Design the bottle that holds at least 0.9 L of thin soap above a hanging pump, within 130 mm wide and 92 deep. Heights are from the lower rim, on the neck's axis. Both necks carry 38-400 threads (37.2 over the crests, 34.8 at the root, pitch 4.23). A 31.2 mm pump body enters the lower one and draws soap at 18 to 19 mm; its 41.6 mm nut may climb to 10.5. A fork with a 20.4 mm slot stands 24 to 26.6 behind the axis, from 9.5 to 15.7 high, and must stop the bottle turning under 1 N m. The housing needs flank notches 46 from the axis at 40 to 54 and 88 to 119, 14 mm wide lugs at 86 to 118 and 128 to 158, reaching 50 and 57 out, and a front flat 41 from the axis. The level should show. Staff pour in from above, through 28 mm or more. 100,000 a year.

A hollow litre with two necks at this volume suits extrusion blow moulding, and natural HDPE lets the level show through a 1.2 mm wall. The parison has to fit inside the necks so that no pinch weld crosses a thread or rim. The 115 mm body is then at least 3.3 times the parison's width, which is why the corners are generously rounded.

The mould parts through both necks and the lugs, and the side outline is drafted 1° each way from there. Both necks are bored to 32.4 mm, which leaves the pump body 0.6 mm all round and gives an easy opening to pour into.

The floor's inside lies at 17.7 mm, just below the pump's intake, so little soap is stranded. Behind the throat a hollow tongue, 20 mm wide, drops into the fork with 0.2 mm a side. The back is flat and the front crowned. Two lobes hang beside the lower neck; they hold a little soap that the pump can't reach.

CAD program (FreeCAD, mm):

```python
"""Reservoir."""

import FreeCAD as App
import Part
from FreeCAD import Vector
from math import cos, degrees, radians, tan

WALL = 1.2
PITCH = 4.23
THREAD_R = 18.6
NECK_R = 17.4
NUT_R = 18.8
CREST_W, FLANK, THREAD_START, THREAD_TURN, TURNS = 0.7, tan(radians(30)), 2.1, 225, 1.25
BOTTLE_H = 174.5
SIDE = [(31, 16.5, 30), (54.5, 21, 8), (57.5, 36, 7), (46, 40, 5), (45.5, 53.5, 10), (57, 72.5, 10),
        (57, 85, 5.5), (45.5, 88, 5), (45, 119, 5), (55, 121.5, 5.5), (50, 162.5, 12)]
CROWN = [(50, 8.5), (50, 175.5), (-20, 175.5), (-42, 157.5, 14), (-46, 108.5, 600), (-48.5, 28.5, 18), (-14, 8.5)]
RECESS = [(-41, 10.5), (-41, 87.5, 8), (-55, 108.5), (-55, 10.5)]
LUGS = [[(44, 127.5, 3), (57.5, 138.5, 3), (56.5, 153, 3), (42, 158, 3)],
        [(37, 85.5, 3), (50, 96.5, 3), (50.5, 113.5, 3), (37, 118.5, 3)]]
CROWN_AXIS, RECESS_AXIS, EDGE_R, RECESS_R, LUG_R, BLEND_R = 62, 320, 4, 10, 2.5, 1
BLANK_DEPTH, BACK, LUG_W = 110, 36, 14
LOBE_X, LOBE_H, LOBE_R, LOBE_BLEND_R = 42.5, 21, 11, 3
RING_H, RING_R, RING_T, THROAT_R = 10.5, 25.8, 2.4, 24.5
TONGUE_W, TONGUE_L = 20, 29  # behind the throat, in the fork
DRAFT = 1

X, Y, Z = Vector(1, 0, 0), Vector(0, 1, 0), Vector(0, 0, 1)


def profile(corners, across=X, inset=0):
    """A closed wire through corners (u, v), anticlockwise; a third number rounds that corner."""
    normal = across.cross(Z)
    points = [across * corner[0] + Z * corner[1] for corner in corners]
    bends = []
    for i, (u, v, *radius) in enumerate(corners):
        before = (points[i] - points[i - 1]).normalize()
        after = (points[(i + 1) % len(points)] - points[i]).normalize()
        corner = points[i] + normal.cross(before + after) * (inset / (1 + before.dot(after)))
        if radius:
            convex = normal.dot(before.cross(after)) > 0
            r = radius[0] - inset if convex else radius[0] + inset
            half = before.getAngle(after) / 2
            inward = (after - before).normalize()
            bends.append([corner - before * (r * tan(half)),
                          corner + inward * (r / cos(half) - r),
                          corner + after * (r * tan(half))])
        else:
            bends.append([corner])

    edges = []
    for i, bend in enumerate(bends):
        edges.append(Part.LineSegment(bends[i - 1][-1], bend[0]).toShape())
        if len(bend) == 3:
            edges.append(Part.Arc(*bend).toShape())
    return Part.Wire(edges)


def thread(root, crest, height):
    """A right-hand 38-400 thread that rises from this height; its foot is sunk into the wall."""
    foot = root + (root - crest) / 3
    half = CREST_W / 2 + abs(crest - foot) * FLANK
    section = profile([(foot, -half), (crest, -CREST_W / 2, 0.4), (crest, CREST_W / 2, 0.4), (foot, half)])
    helix = Part.Wire(Part.makeHelix(PITCH, PITCH * TURNS, crest))
    ridge = helix.makePipeShell([section], True, True)
    return ridge.rotated(Vector(), Z, THREAD_TURN).translated(Vector(0, 0, height))


def creases(shape):
    """The edges at which two faces meet at an angle."""

    def bend(edge):
        middle = edge.discretize(3)[1]
        normals = [face.normalAt(*face.Surface.parameter(middle))
                   for face in shape.ancestorsOfType(edge, Part.Face)]
        return degrees(normals[0].getAngle(normals[-1]))

    return [edge for edge in shape.Edges if not edge.Degenerated and bend(edge) > 5]


def slab(outline, half, inset):
    """An outline drawn out to both sides of the bottle's parting, with draft."""
    sections = []
    for y in (-half, 0, half):
        section = profile(outline, inset=inset + abs(y) * tan(radians(DRAFT)))
        sections.append(section.translated(Vector(0, y, 0)))
    return Part.makeLoft(sections, True, True)


def lug_pair(outline, inset):
    lug = slab(outline, LUG_W / 2 - inset, inset)
    lug = lug.makeFillet(LUG_R - inset, creases(lug))
    return [lug, lug.mirror(Vector(), X)]


def tongue(inset):
    """A hollow bulge behind the throat, by which the fork holds the bottle square"""
    floor = SIDE[0][1]
    bottom = RING_H + inset
    back = TONGUE_L - inset
    front = back - TONGUE_W
    back_x, front_x = [TONGUE_W / 2 - inset - (y - THROAT_R) * tan(radians(DRAFT)) for y in (back, front)]
    base = Part.makePolygon([Vector(-front_x, front, bottom), Vector(front_x, front, bottom),
                             Vector(back_x, back, bottom), Vector(-back_x, back, bottom),
                             Vector(-front_x, front, bottom)])
    bulge = Part.Face(base).extrude(Vector(0, 0, TONGUE_W))
    bulge = bulge.makeFillet(LUG_R - inset, bulge.Edges)
    bulge = bulge.fuse(slab([(-TONGUE_W, floor), (TONGUE_W, floor), (0, BOTTLE_H / 2)],
                            BACK - EDGE_R - BLEND_R, inset))  # the floor round it
    foot = App.BoundBox(-TONGUE_W / 2 - 1, 1, floor,
                        TONGUE_W / 2 + 1, TONGUE_L + 1, floor + inset + 1)
    bulge = bulge.makeFillet(BLEND_R + inset, [edge for edge in bulge.Edges if foot.isInside(edge.CenterOfMass)])
    return bulge.common(Part.makeBox(4 * TONGUE_W, BACK, BOTTLE_H, Vector(-2 * TONGUE_W, 0, 0)))


def bottle_form(inset):
    """The reservoir as a solid, shrunk all round by inset."""
    neck, throat = NECK_R - inset, THROAT_R - inset

    # the seams of crown and recess lie on the far side of their axes
    centre = Vector(0, CROWN_AXIS, 0)
    crown = Part.Face(profile(CROWN, Y, inset)).revolve(centre, Z, 360).rotated(centre, Z, 180)
    behind = Part.makeBox(2 * BLANK_DEPTH, BLANK_DEPTH, BOTTLE_H, Vector(-BLANK_DEPTH, BACK - inset, 0))
    form = slab(SIDE + [(-x, z, r) for x, z, r in SIDE[::-1]], BLANK_DEPTH / 2, inset)
    form = form.cut(behind)  # flat back
    form = form.common(crown)  # crowned front
    form = form.makeFillet(EDGE_R - inset, creases(form))

    centre = Vector(0, 0, RECESS_AXIS)
    recess = Part.Face(profile(RECESS, Y, -inset)).revolve(centre, Y, 360).rotated(centre, Y, 180)
    form = form.cut(recess)
    form = form.makeFillet(RECESS_R - inset, creases(form))

    lobes = []
    for x in (LOBE_X, -LOBE_X):
        lobe = Part.makeSphere(LOBE_R - inset)
        # poles along Y and seam upwards, inside the bottle
        lobe.Placement = App.Placement(Vector(x, 0, LOBE_H), App.Rotation(Vector(1, 1, 1), -120))
        lobes.append(lobe)
    form = form.fuse(lobes)
    form = form.makeFillet(LOBE_BLEND_R + inset, creases(form))

    for outline in LUGS:
        form = form.fuse(lug_pair(outline, inset))

    necks = profile([(0, 0), (neck, 0), (neck, RING_H + inset, 0.5 + inset), (throat, RING_H + inset, 1.4 - inset),
                     (throat, BOTTLE_H / 2), (neck, BOTTLE_H / 2), (neck, BOTTLE_H), (0, BOTTLE_H)], Y)
    form = form.fuse(Part.Face(necks).revolve(Vector(), Z, 360))  # both necks
    form = form.makeFillet(BLEND_R + inset, [edge for edge in creases(form)
                                             if RING_H <= edge.CenterOfMass.z <= BOTTLE_H - 1])
    return form.fuse(tongue(inset))


def bottle_outside():
    """The form with its neck ring and threads."""
    ring = profile([(NUT_R, RING_H), (RING_R, RING_H, 1), (RING_R, RING_H + RING_T, 1), (NUT_R, RING_H + RING_T)], Y)
    return bottle_form(0).fuse([
        Part.Face(ring).revolve(Vector(), Z, 360),
        thread(NECK_R, THREAD_R, THREAD_START),
        thread(NECK_R, THREAD_R, BOTTLE_H - THREAD_START - PITCH * TURNS),
    ])


result = bottle_outside().cut(bottle_form(WALL)).removeSplitter()
Part.show(result)
```
